This panel closes the electric box at the back of a mower and carries the controls that a person reaches on foot, often in gloves. It fits between side walls 594 mm apart, over a box 290 mm high. Measured from the middle and from the box's underside, its M5 screws are at x ±90 and ±270, z 15 and 275, and press a foam gasket. It has to take an emergency stop with a 40 mm head and a key switch, both for 22 mm panel holes; a 20 mm round lamp switch that clips into sheet of 0.8 to 2.5 mm; a 45 × 23 mm hour meter; an M10 aerial; and an M16 charging socket. Rain and dust reach it. 600 a year are needed.

The lamp switch's clips allow at most 2.5 mm of sheet, and the gasket needs a panel that stays nearly flat between its screws, 180 mm apart along the top and bottom and 260 mm apart up the sides. I choose 2 mm S235, without bends. The screws squeeze the foam from 6 to 4 mm. At the sides it is 10.5 mm wide; at some 30 kPa it presses with 0.315 N/mm and bows the panel's edge, taken as a strip 100 mm wide, by about 1.3 mm over the 260 mm. That leaves some 0.7 mm of the squeeze, so the gasket still touches all round.

At 593 × 290 mm the panel has 0.5 mm on each side between the walls and covers the whole box.

The controls stand in one row, 220 mm above the box's underside. The stop button is in the middle, with 100 mm to the key switch on one side and 120 mm to the meter on the other, so a gloved hand can hit it without touching its neighbours. The charging socket sits 60 mm below it. The panel is coated red like the mower's body, and a red button is hard to find on it in a hurry. So I give the button the yellow ground that ISO 13850 asks for: a stick-on ring of yellow outdoor vinyl, 60 mm outside, which shows 10 mm wide round the 40 mm head. It can't pass over that head, so it goes on the coated panel before the button does. Its 32 mm hole leaves 1.25 mm round the button's 29.5 mm collar, so that the collar's seal lies on the panel and not on the ring's edge.

The key switch's hole has a 3.2 mm notch that keeps its body from turning with the key. All holes are cut by laser in the same pass as the outline, so a flat blank is nearly the finished piece. Its edges are brushed back 0.35 mm before coating.

The model, in CadQuery:

```python
"""Rear panel, its outer face at z = 0. x runs from the middle and y up from the ground; the box's underside is at y = 280."""

import cadquery as cq

CLEAR = {3: 3.4, 4: 4.5, 5: 5.5, 6: 6.6, 8: 9, 10: 11, 12: 13}  # clearance holes
SHEET_EDGE = 0.35  # cut edges of pieces too large for the tumbler are brushed back so far, in the flat
HALF = 300
TOP = 570
SIDE_T = 3
INSIDE = HALF - SIDE_T
BOX_Z = 280
BOX_T = 2
PANEL_W = 2 * INSIDE - 1
WALL_SOCKET = 16
AERIAL_STUD = 10
AERIALS = [(105, 530), (220, 500)]  # outside the steel box, one in the open bay and one on the rear panel
PANEL_SCREW_X, PANEL_SCREW_IN = (-270, -90, 90, 270), 15
STOP_AT, KEY_AT, ROCKER_AT, METER_AT, METER_CUT, CHARGE_AT = (0, 500), (-100, 500), (-170, 500), (120, 500), (45, 23), (0, 440)  # a yellow ring, 32 inside and 60 outside, is stuck on round the stop button's hole

PANEL_SCREWS = [(x, z) for z in (BOX_Z + PANEL_SCREW_IN, TOP - PANEL_SCREW_IN) for x in PANEL_SCREW_X]
ROCKER_HOLE = 20  # hole in the panel

panel = (
    cq.Workplane("XY")
    .moveTo(0, (TOP + BOX_Z) / 2)
    .rect(PANEL_W, TOP - BOX_Z)
    .extrude(BOX_T)
    .edges("|Z")
    .fillet(4)
)

panel = (
    panel.cut(cq.Workplane("XY").pushPoints(PANEL_SCREWS).circle(CLEAR[5] / 2).extrude(BOX_T))
    .cut(cq.Workplane("XY").pushPoints([STOP_AT, KEY_AT]).circle(22.3 / 2).extrude(BOX_T))  # IEC 60947-5-1 panel hole
    .cut(cq.Workplane("XY").moveTo(KEY_AT[0], KEY_AT[1] + 13 / 2).rect(3.2, 13).extrude(BOX_T))
    .cut(cq.Workplane("XY").moveTo(*ROCKER_AT).circle(ROCKER_HOLE / 2).extrude(BOX_T))
    .cut(cq.Workplane("XY").moveTo(*METER_AT).rect(*METER_CUT).extrude(BOX_T))
    .cut(cq.Workplane("XY").moveTo(*AERIALS[1]).circle(AERIAL_STUD / 2 + 0.2).extrude(BOX_T))
    .cut(cq.Workplane("XY").moveTo(*CHARGE_AT).circle(WALL_SOCKET / 2 + 0.2).extrude(BOX_T))
)

# the rims of both faces, outline and holes
result = panel.faces("|Z").edges().chamfer(SHEET_EDGE)
```
